- A hinge for the small links of a prosthetic finger.
- One link holds the pin. It is 3 mm thick, with a reamed 3 mm hole that has a lead-in on the eye's side, 3.4 mm wide and 0.2 mm deep, and opens to 3.8 mm on the far face. Nothing may stand out there, as another link can pass close by.
- The other link turns on it: a 4 mm eye, 2.8 mm long, in stainless steel that may be soft. A 0.3 mm washer with a 3.85 mm bore lies between the links and should sit tight on the pin.
- End play about 0.15 mm.
- Load: up to 350 N across the eye, its middle 1.7 mm from the holding link.
- Slow swinging through 90°, greased, often rinsed.
- 1,200 a year.

The pin has to be riveted in 3 mm of metal and must not gall in soft stainless. Half-hard nickel silver does both, and turns well from rod.

The 3.03 mm shank is an interference fit in the 3 mm hole. It is turned straight and 3.2 mm long, with a 0.3 mm chamfer at its end. That end is then spread into the 3.8 mm countersink and finishes flush; any surplus is dressed off. The journal is 3.9 mm across and 3.25 mm long, enough for the washer, the eye and 0.15 mm of end play. Its shoulder seats on the holding link, so riveting cannot pinch the joint. A plain head, 5.4 mm across and 1.2 mm thick, keeps the eye on.

The hole grips the shank only below its 0.2 mm lead-in. Bending there is 350 N × 1.9 mm / 2.73 mm³ = 244 MPa, against a yield of about 400 MPa.

The model, in CadQuery:

```python
"""Hinge pin, drawn as riveted. It is turned with a straight shank, 3.2 mm long: shoulder_pin(kind, extra=0.2)."""

import cadquery as cq

LINK = 3  # thickness of every link
EDGE_BREAK = 0.3  # chamfer on the head's rim, and on a shank's end before riveting
EYE_D = 4
EYE_LENGTH = 2.8
EYE_PLAY, END_PLAY = 0.1, 0.15  # the eyes are greased with PTFE paste
GAP = 0.3
JOURNAL = GAP + EYE_LENGTH + END_PLAY  # from the shoulder to the head
PIN_HEAD_D, PIN_HEAD = 5.4, 1.2
SHANK_D, SHANK_PRESS = 3, 0.03  # every shank is pressed into a reamed or honed hole, with retaining compound
STEEL_PRESS, STEEL_ROOT_R = 0.015, 0.2  # a steel pin has less interference, and a round root that lies in its seat's lead-in
RIVET_D = 3.8  # a short shank is then riveted flush into a countersink
BUSH_LEAD = 0.1
FRICTION_THICK, FRICTION_SQUEEZE = 1, 0.2
SIDE_Z, LUG_Z = 7, 0.5  # the long pin's shank is as long as the distance between these
PINS = {
    "Knuckle pin": (GAP + EYE_LENGTH + FRICTION_THICK - FRICTION_SQUEEZE, LINK),
    "Hinge pin": (JOURNAL, LINK),
    "Tip pin": (JOURNAL, LINK),
    "Long pin": (JOURNAL, SIDE_Z - LUG_Z),
}
STEEL_PINS = ("Knuckle pin", "Long pin")  # pins of other hinges; only hardened eyes turn on them


def shank_d(kind):
    return SHANK_D + (STEEL_PRESS if kind in STEEL_PINS else SHANK_PRESS)


def shoulder_pin(kind, end=None, extra=0.0):
    """A pin with a plain round head. Its shoulder is z = 0, and its shank points down. end: the corners of a riveted end, in place of the lead-in. extra: more shank, to be riveted."""
    journal, shank = PINS[kind]
    slim, stout, top = shank_d(kind) / 2, (EYE_D - EYE_PLAY) / 2, journal + PIN_HEAD
    end = end or [(slim, EDGE_BREAK - shank - extra), (slim - EDGE_BREAK, -shank - extra)]
    head = [(0, top), (PIN_HEAD_D / 2 - EDGE_BREAK, top), (PIN_HEAD_D / 2, top - EDGE_BREAK), (PIN_HEAD_D / 2, journal)]
    pin = (
        cq.Workplane("XZ")
        .polyline([*head, (stout, journal), (stout, BUSH_LEAD), (stout - BUSH_LEAD, 0), (slim, 0), *end, (0, end[-1][1])])
        .close()
        .revolve(360, (0, 0, 0), (0, 1, 0))
    )
    if kind in STEEL_PINS:
        root = pin.edges("%CIRCLE").filter(lambda e: abs(e.Center().z) < 1e-4 and abs(e.radius() - slim) < 1e-4)
        pin = root.fillet(STEEL_ROOT_R)
    return pin


kind = "Hinge pin"

slim, shank = shank_d(kind) / 2, PINS[kind][1]

result = shoulder_pin(kind, [(slim, RIVET_D / 2 - slim - shank), (RIVET_D / 2, -shank)])
```
